- One of two side plates that join a snake robot's last link, last wheels and raised tail unit.
- Datum: the last axle; x rearward, z up. The plates' inner faces are 52 mm apart.
- Link ahead: M3 threads at (−39, ±14) and (−24, 0).
- Wheel servo's carrier: M3 screws at (0, ±24), coming from outside; 2.75 N m stall torque.
- Tail unit: leans 64° from level, its front foot at (82, 46). M3 threads at (87, 35.8) and (110.4, 24.4).
- Left side only: a controller's cover with M2 screws at (70, −2) and (70, 26).
- The wheel servo's lead runs over the upper edge at x 44 and must be tied there.
- The floor lies 50 mm below the axle and must be cleared with the link sloped 25°.
- 4 a year.

The link and the tail unit lie against the plate's inner face, the carrier and the cover against its outer one, 3 mm further out, so a flat plate joins them: aluminium 5052-H32, laser-cut, with no bend. It has no handedness, and one shape serves both sides; the right one simply leaves the controller's holes empty.

Threads set the thickness. The wheel and controller screws come from outside, and nuts would have to be held in the gap between the plates, so the plate itself is tapped; 3 mm gives six turns of M3. At stall each wheel screw carries 2.75 / 0.048 = 57 N, which that thread takes easily. The other five holes are 3.4 mm clearance.

The outline widens to ears at the axle, then its lower edge rises from z −29.5 to −9 at x 86. That keeps it off the floor to about 29° of slope. The rear end follows the leaning tail unit. Two windows of 26 mm save mass, and a 4 mm hole below the upper edge takes the lead's tie.

The model, in CadQuery:

```python
"""Tail plate. Carries a wheel servo, and the housing on its sloping end.

Drawn lying flat, from the last axle: x is rearward, y is the brief's z (up), and z runs through the thickness.
"""

import math

import cadquery as cq

CLEAR = {2: 2.4, 2.2: 2.6, 2.5: 2.9, 2.9: 3.4, 3: 3.4}  # clearance holes
CHEEK_T = 3
PITCH_CHEEK_HALF = 20
WHEEL_SCREW_R, WHEEL_EAR = 24, 5.5
CONTROLLER_HOLE = 14
TAIL_FOOT, TAIL_LEAN = (82, 46), 64
TAIL_PLATE_FRONT = -45
TAIL_NOSE_SCREWS = [(-39, -14), (-39, 14), (-24, 0)]
TAIL_TIE, TAIL_COVER_AT = (44, 22.5), (70, 12)
TAIL_KEEL, TAIL_WAIST = (86, -9), 47.5  # the plate's lower edge rises behind the wheels
TAIL_WINDOWS = [(0, 0, 13), (38, 0, 13), (TAIL_TIE[0], TAIL_TIE[1] - 1, 2)]
HOUSING_DEPTH = 54
LUG_L = 14
LUG_DEPTH = 39
LUG_SCREWS = (9, 35)
SIDES = (-1, 1)

WHEEL_SCREWS = [(0, s * WHEEL_SCREW_R) for s in SIDES]
CONTROLLER_SCREWS = [(0, s * CONTROLLER_HOLE) for s in SIDES]
TAIL_COVER_SCREWS = [(TAIL_COVER_AT[0], TAIL_COVER_AT[1] + y) for _, y in CONTROLLER_SCREWS]


def on_tail(x, z):
    """A point of the housing's side view in the tail link's side view."""
    lean = math.radians(TAIL_LEAN)
    return (TAIL_FOOT[0] + x * math.cos(lean) + z * math.sin(lean),
            TAIL_FOOT[1] + x * math.sin(lean) - z * math.cos(lean))


TAIL_LUG_SCREWS = [on_tail(-LUG_L / 2, z) for z in LUG_SCREWS]

ear = WHEEL_SCREW_R + WHEEL_EAR
plate = (
    cq.Workplane("XY")
    .polyline([(TAIL_PLATE_FRONT, -PITCH_CHEEK_HALF), (-WHEEL_EAR, -ear), (WHEEL_EAR, -ear), TAIL_KEEL,
               on_tail(-LUG_L, LUG_DEPTH + CHEEK_T), on_tail(0, HOUSING_DEPTH + CHEEK_T), on_tail(0, 0), (TAIL_WAIST, ear), (-WHEEL_EAR, ear),
               (TAIL_PLATE_FRONT, PITCH_CHEEK_HALF)])
    .close()
    .extrude(CHEEK_T)
    .edges("|Z")
    .fillet(4)
    .faces(">Z")
    .workplane(origin=(0, 0, CHEEK_T))
)
for x, z, radius in TAIL_WINDOWS:
    plate = plate.pushPoints([(x, z)]).hole(2 * radius)
plate = (
    plate.pushPoints(TAIL_NOSE_SCREWS + TAIL_LUG_SCREWS).hole(CLEAR[3])
    .pushPoints(WHEEL_SCREWS).hole(3)
    .pushPoints(TAIL_COVER_SCREWS).hole(2)
)

result = plate
```
